An operator's panel hangs from a swinging arm, and this is the arm's level member between two bought elbows. Each elbow has a rectangular socket, 60.2 mm high, 45.2 mm wide and 40 mm deep, its corners rounded to a radius of 8 mm; the socket floors are 160 mm apart. In each socket one M5 screw clamps from above, and another enters from the side at mid-height, 20 mm from the mouth, to secure the member. The panel and a leaning operator load the arm with 400 N, 156 mm beyond the first socket's mouth. Two cables, 10 and 5 mm thick, run inside. 20 a year, indoors.

The sockets fix the outside at 60 × 45 mm and the length at 160 mm; what remains is wall, material and how the screws hold. The boom is sawn from 6063-T6 tube with a 3 mm wall, which leaves 54 × 39 mm for the cables.

The moment at the first socket's mouth is 400 N × 0.156 m = 62 N m. With the 60 mm side upright the modulus is about 9000 mm³, so the stress is 7 MPa. The wall is there mainly to resist the clamping screws.

A clamped tube could still creep out of its socket, so the side screws enter 5.2 mm holes, 20 mm from each end. They are drilled through both side walls, so the tube fits either way round. They lie at mid-height, where bending stress is near zero.

The part in OpenSCAD (millimetres):

```openscad
// Arm boom, drawn on end: z runs along it from the first socket's floor, and x points up once it is fitted.

$fn = 96;
eps = 0.01;

ARM_REACH = 232;
ARM_BOX = [60, 45, 3, 8];
ELBOW_IN = 36;
ELBOW_OUT = 76;
ARM_PIN = 20;  // a socket's two screws lie so far from its mouth
ARM_PIN_HOLE = 5.2;

length = ARM_REACH - 2 * ELBOW_IN;
first_depth = ELBOW_OUT - ELBOW_IN;

module rectangle(w, h, radius) {
    offset(r = radius)
        square([w - 2 * radius, h - 2 * radius], center = true);
}

// Rectangular tube along z.
module box_tube(section, length) {
    w = section[0];
    h = section[1];
    wall = section[2];
    radius = section[3];

    linear_extrude(height = length)
        difference() {
            rectangle(w, h, radius);
            rectangle(w - 2 * wall, h - 2 * wall, radius - wall);
        }
}

difference() {
    box_tube(ARM_BOX, length);

    for (z = [first_depth - ARM_PIN, length - ELBOW_OUT + ELBOW_IN + ARM_PIN])
        translate([0, 0, z])
            rotate([90, 0, 0])
                cylinder(d = ARM_PIN_HOLE, h = ARM_BOX[1] + 2 * eps, center = true);
}
```
